- Cross member in the welded steel frame of a coating machine; three in each machine, 90 a year.
- Two lie at floor level between sills of 60 x 60 mm tube, whose facing sides are 940 mm apart. Top and bottom must be flush with the sills.
- On each of these stands a 60 x 60 mm leg, from 200 to 260 mm from one end. It brings about 2 kN from the conveyor deck.
- The third closes the edge of the roof between two posts, also 940 mm apart, and carries only sheet. The top of a door shuts against its outer face.
- Indoors, with some solvent vapour. The whole frame is coated after welding.

One piece can serve all three places, since the gap is 940 mm each time. I take square tube of 60 x 60 x 3 mm in S235, sawn square to 940 mm. It is flush with the sills, and the 60 mm leg stands on its full width.

The leg's middle is 230 mm from one end. As a beam on two supports, the rail sees 2,000 x 0.23 x 0.71 / 0.94 = 347 N m. The section modulus, with the tube's rounded corners, is 11,900 mm³, so the stress is 29 MPa against a yield of 235. Depth and width come from the neighbours, not from strength.

There are no holes or end cuts. Everything fixed to the rail is welded to it, the door needs only a plain face to shut against, and a plain length can't be fitted the wrong way round.

The model, in build123d:

```python
"""Frame rail."""

from build123d import *

CUT = Mode.SUBTRACT
TUBES, SHEETS, MESHES = {}, {}, {}
CAGE_W, CAGE_D, CAGE_Z, CAGE_H = 1230, 2000, 50, 2000
CAGE_BAY = 1240
CAGE_RIGHT = 520
DOOR_W, DOOR_GAP, DOOR_BAR = 580, 3, 55
DOOR_H = CAGE_H - 60 - 2 * DOOR_GAP
TUBES.update({
    "Door post": (30, 40, 2, CAGE_H), "Side post": (30, 40, 2, CAGE_H), "Cage post": (30, 40, 2, CAGE_H), "Box post": (30, 40, 2, CAGE_H), "Hatch post": (30, 40, 2, CAGE_H),
    "End post": (30, 40, 2, CAGE_H), "Rear end post": (30, 40, 2, CAGE_H), "Door sill": (30, 40, 2, CAGE_W - 60),
    "Long rail": (30, 30, 2, CAGE_BAY - 80), "Long middle rail": (90, 30, 2, CAGE_BAY - 80), "Bay rail": (30, 30, 2, CAGE_D - CAGE_BAY - 80),
    "Short rail": (30, 30, 2, CAGE_RIGHT - 80), "Short middle rail": (90, 30, 2, CAGE_RIGHT - 80), "Cage foot": (30, 30, 2, CAGE_Z - 6),
    "Hinge stile": (DOOR_BAR, 30, 2, DOOR_H), "Meeting stile": (DOOR_BAR, 30, 2, DOOR_H), "Lock stile": (DOOR_BAR, 30, 2, DOOR_H), "Door rail": (DOOR_BAR, 30, 2, DOOR_W - 2 * DOOR_BAR),
    "Left lock rail": (90, 30, 2, DOOR_W - 2 * DOOR_BAR), "Right lock rail": (90, 30, 2, DOOR_W - 2 * DOOR_BAR)})
STAND_W = 580
STAND_D = 620
STAND_H = 600
TUBES.update({"Stand leg": (50, 50, 3, STAND_H - 32), "Stand rail": (50, 30, 3, STAND_W - 100), "Shelf rail": (50, 30, 3, STAND_W - 100), "Stand side rail": (50, 30, 3, STAND_D - 100)})
LEFT, MIDDLE, RIGHT, FRONT, SIDE_POST, REAR = 1330, 2330, 3460, 630, 1930, 2980  # where the machine frame's tubes of 60 begin
SILL_TOP = 150
LOW_ROOF = 2050
ROOF = 2170
CABINET_X = 2390
CABINET_W = 1160
PAN = 30
FRONT_SILL_X = 2200
FOOT_RAIL_Y = 910
DECK_Z, DECK_AT, FLOOR_Z = 800, (1540, 1000), 960
POST_CAP, TAKE_UP_POST_Y = 8, REAR - 25
TUBES.update({
    "Front sill": (60, 60, 3, CABINET_X + CABINET_W - FRONT_SILL_X), "Rear sill": (60, 60, 3, RIGHT + 60 - LEFT), "Left sill": (60, 60, 3, REAR - FRONT), "Side sill": (60, 60, 3, REAR - FRONT - 60),
    "Middle sill": (60, 60, 3, REAR - FRONT - 60), "Latch post": (60, 60, 3, LOW_ROOF - SILL_TOP), "Bracket post": (30, 30, 2, FLOOR_Z - DECK_Z - 36), "Floor bracket": (30, 30, 2, 205),
    "Frame rail": (60, 60, 3, MIDDLE - LEFT - 60), "Long frame rail": (60, 60, 3, RIGHT - MIDDLE - 60), "Frame post": (60, 60, 3, LOW_ROOF - SILL_TOP),
    "Roof beam": (ROOF - LOW_ROOF, 60, 3, REAR - FRONT - 60), "Roof cross beam": (ROOF - LOW_ROOF, 60, 3, MIDDLE + 60 - LEFT),
    "Deck leg": (60, 60, 3, DECK_Z - 60 - SILL_TOP), "Deck beam": (60, 60, 3, TAKE_UP_POST_Y + 10 - DECK_AT[1]), "Floor post": (40, 40, 3, FLOOR_Z - DECK_Z - 6 - POST_CAP),
    "Take-up post": (40, 40, 3, FLOOR_Z - DECK_Z - POST_CAP), "Eave rail": (60, 60, 3, REAR - SIDE_POST - 60), "Foot rail": (60, 60, 3, MIDDLE - LEFT - 60), "Fan bearer": (60, 60, 3, MIDDLE - LEFT - 60),
    "Outrigger": (60, 60, 3, 380)})
CHAIN_PITCH = 38.1
STATION = 5 * CHAIN_PITCH
LOOP = (7 * STATION, 8 * STATION)
TUBES.update({"Guide rail": (60, 20, 2, round(LOOP[0]) - 220), "Long guide rail": (60, 20, 2, round(LOOP[1]) - 220)})
TUBES.update({"Hinge jamb": (60, PAN, 2, 1903), "Closing jamb": (35, PAN, 2, 1903), "Head jamb": (40, PAN, 2, MIDDLE + 60 - LEFT)})
LIFT_AT = (1342, 1080)
LIFT_STACK_Y = -130
LIFT_FOOT_Z = 310
STACK_AT = (LIFT_AT[0], LIFT_AT[1] + LIFT_STACK_Y)
STICKS = 8
STICK_PITCH = 95
MAGAZINE_AT = (1860, FOOT_RAIL_Y)
MAGAZINE_TRAVEL = STICKS * STICK_PITCH
MAGAZINE_CARRIAGE = (130, 116, 65)
COMB_X, COMB_TOOTH = MAGAZINE_AT[0] + MAGAZINE_TRAVEL / 2 - STICK_PITCH, (40, 70, 8)  # the carriage's place with the first stick at the lift
TABLE = (750, 300, 400)
TUBES.update({"Lift leg": (60, 60, 3, LIFT_FOOT_Z - SILL_TOP), "Guard leg": (50, 50, 3, 420), "Guard rail": (50, 50, 3, 205), "Table leg": (50, 50, 3, TABLE[2] - 12), "Table rail": (50, 50, 3, TABLE[1] - 100),
              "Comb bar": (60, 20, 2, round(COMB_X + MAGAZINE_CARRIAGE[0] / 2 - STACK_AT[0] + COMB_TOOTH[0] / 2))})


def rod(d, z0, z1, mode=Mode.ADD, at=Location(), points=((0, 0),)):
    with Locations(*(at * Pos(x, y, (z0 + z1) / 2) for x, y in points)):
        Cylinder(d / 2, abs(z1 - z0), mode=mode)


def drilled(at, points, d, depth):
    rod(d, -depth, 0, CUT, at, points)


def box_tube(name, *holes):
    """A length of tube along z. holes: (face, points, diameter, depth)."""
    width, depth, wall, length = TUBES[name]
    with BuildPart() as tube:
        with BuildSketch():
            RectangleRounded(width, depth, 1.5 * wall)
            RectangleRounded(width - 2 * wall, depth - 2 * wall, 0.5 * wall, mode=CUT)
        extrude(amount=length)
        for hole in holes:
            if hole[1]:
                drilled(*hole)
    return tube.part


result = box_tube('Frame rail')
```
